Two arms join a small dozer blade to the front of a tracked mower. Each runs from a hinge pin to a square tube across the blade's back. Datum: the pin's axis, with the arm level.

- Pin: 12 mm, pulled out by hand when the blade comes off.
- Tube: 30 mm square, mild steel, its centre 172 mm ahead and 6 mm below, its sides level and upright.
- Worst load at the pin, when the tracks slip: 2,300 N along the arm, pushing it toward the tube, and 900 N square to it, in the vertical plane.
- The arm swings from 8 degrees down to 25 degrees up.
- Snow, mud and grit, with no greasing.
- 1,000 a year, in a shop short of welding hours.

The load lies in the arm's own plane, so a flat plate on edge is enough: 8 mm S235, 40 mm high, laser-cut without a bend.

It is worst where the arm meets the tube, 157 mm from the pin. There 900 N gives 141 N m on a modulus of 2,133 mm³, or 66 MPa, and the thrust adds 7. Even if one arm took both arms' share, about 146 MPa would stay under the yield of 235.

The front end is notched to hook over the tube. It butts against the tube's rear face over nearly its whole height, so the thrust goes through contact and not only through the weld. An 11 mm high lip lies 28 mm along the top. The hook also sets the arm's height and reach in the jig, which saves the welder measuring.

The hole is 12.3 mm, loose enough for a gritty pin to be pulled by hand. The end round it has a 20 mm radius.

The model, in CadQuery:

```python
"""Dozer arm."""

import cadquery as cq

CRANK_T = 8
DOZER_TUBE = 30
DOZER_TUBE_AT = (172, -6)
DOZER_PIN_D = 12

back, top = DOZER_TUBE_AT[0] - DOZER_TUBE / 2, DOZER_TUBE_AT[1] + DOZER_TUBE / 2
tip = back + DOZER_TUBE - 2

arm = (
    cq.Workplane("YZ")
    .moveTo(0, -20)
    .lineTo(back, -20)
    .lineTo(back, top)
    .lineTo(tip, top)
    .lineTo(tip, 20 - 3)
    .tangentArcPoint((tip - 3, 20), relative=False)
    .lineTo(0, 20)
    .threePointArc((-20, 0), (0, -20))
    .close()
    .moveTo(0, 0)
    .circle(DOZER_PIN_D / 2 + 0.15)
    .extrude(CRANK_T / 2, both=True)
)

result = arm
```
